A see-through screen on a robot's moving intake closes the front of the ball's cradle while the intake is folded, and travels away with it. Taking the middle of its lower edge as datum, the 630 mm ball is centred 335 mm behind and 80 mm above; two cradle posts, 19 mm square and set cornerwise, stand behind the screen, centred 258 mm to each side and 59 mm behind the datum at its height, and 290 mm to each side and 22 mm behind at 211 mm higher. It is held only by two thin brackets, 250 mm to each side and 35 mm behind the datum, which lean forward 10°, slope back 11° toward the sides and have 5 mm holes at 9, 24 and 39 mm up. Balls and other robots knock it; one is needed a year.

The screen must be clear, light and hard to shatter, so it is 1.5 mm polycarbonate. A flat sheet that thin, over half a metre wide and held only near its lower corners, would flap. I bow it hot over a simple form: 700 mm radius across the middle 22°, then straight on to each side. The straight parts slope back 11° and lie flat on the brackets.

It is 214 mm high. The width grows from 516 mm at the foot to 552 mm at the top, more slowly than the posts spread, so the slit beside each post widens from about 7 mm at the foot to 14 mm at the top. That is still far too narrow for the ball. Leaning forward 10°, its middle stands about 29 mm clear of the ball.

Three rivet holes on each side match the brackets. The outline is routed flat first, with rounded corners.

The part in FreeCAD (millimetres):

```python
"""Front guard. A bowed clear sheet on the intake. With the intake folded it closes the cradle between the front posts; it leaves with the intake.
Drawn without its lean of 10 degrees: the origin is the middle of the lower edge, on the rear face; x runs across, y up the sheet and z forward."""

import math
import FreeCAD as App
import Part
from FreeCAD import Vector


def cos(angle):
    return math.cos(math.radians(angle))


def sin(angle):
    return math.sin(math.radians(angle))


FOIL = 1.5
RIVET_HOLE = 5
GUARD_R = 700
GUARD_ARC = 11
FORK_AT_Y = 252
FORK_HALF = 8
FRONT_GUARD_H = 214
FRONT_GUARD_HALF = (258, 276)
FIN_W = 15
FIN_RIVETS = (9, 24, 39)


def outline(*corners):
    """A sheet of FOIL thickness on the XY plane; a corner is (x, y), or (x, y, radius) if it is rounded."""
    points = [Vector(c[0], c[1], 0) for c in corners]
    sheet = Part.Face(Part.makePolygon(points + points[:1])).extrude(Vector(0, 0, FOIL))
    for corner in corners:
        if len(corner) > 2:
            middle = Vector(corner[0], corner[1], FOIL / 2)
            sheet = sheet.makeFillet(corner[2], [e for e in sheet.Edges if (e.CenterOfMass - middle).Length < 1e-3])
    return sheet


def holes(diameter, *points):
    return [Part.makeCylinder(diameter / 2, FOIL + 2, Vector(x, y, -1)) for x, y in points]


def guard_bow(low, top):
    """The curved middle of a guard."""
    centre, axis = Vector(0, 0, -GUARD_R), Vector(0, 1, 0)
    section = Part.Face(Part.makePolygon([
        Vector(0, low, 0), Vector(0, top, 0), Vector(0, top, FOIL), Vector(0, low, FOIL), Vector(0, low, 0)
    ]))
    section.rotate(centre, axis, -GUARD_ARC)
    return section.revolve(centre, axis, 2 * GUARD_ARC)


def guard_flat(side):
    """The plane in which a guard runs on from its bow."""
    return App.Placement(Vector(0, 0, 0), App.Rotation(Vector(0, 1, 0), side * GUARD_ARC), Vector(0, 0, -GUARD_R))


BLADE_Y = FORK_AT_Y + FORK_HALF + FOIL
FIN_EDGE = (BLADE_Y - 2 * FOIL - (GUARD_R + 3 * FOIL) * sin(GUARD_ARC)) / cos(GUARD_ARC)  # where a bracket (fin) begins to bend, along the guard's flat


def fin_rivets(side):
    return [(side * (FIN_EDGE - FIN_W / 2), y) for y in FIN_RIVETS]


low, top = [(half - GUARD_R * sin(GUARD_ARC)) / cos(GUARD_ARC) for half in FRONT_GUARD_HALF]
guard = guard_bow(0, FRONT_GUARD_H)
for side in (-1, 1):
    flat = outline(*[(0, 0), (side * low, 0, 3), (side * top, FRONT_GUARD_H, 6), (0, FRONT_GUARD_H)][::side])
    flat = flat.cut(holes(RIVET_HOLE, *fin_rivets(side)))
    guard = guard.fuse(flat.transformed(guard_flat(side).toMatrix()))

result = guard.removeSplitter()
Part.show(result)
```
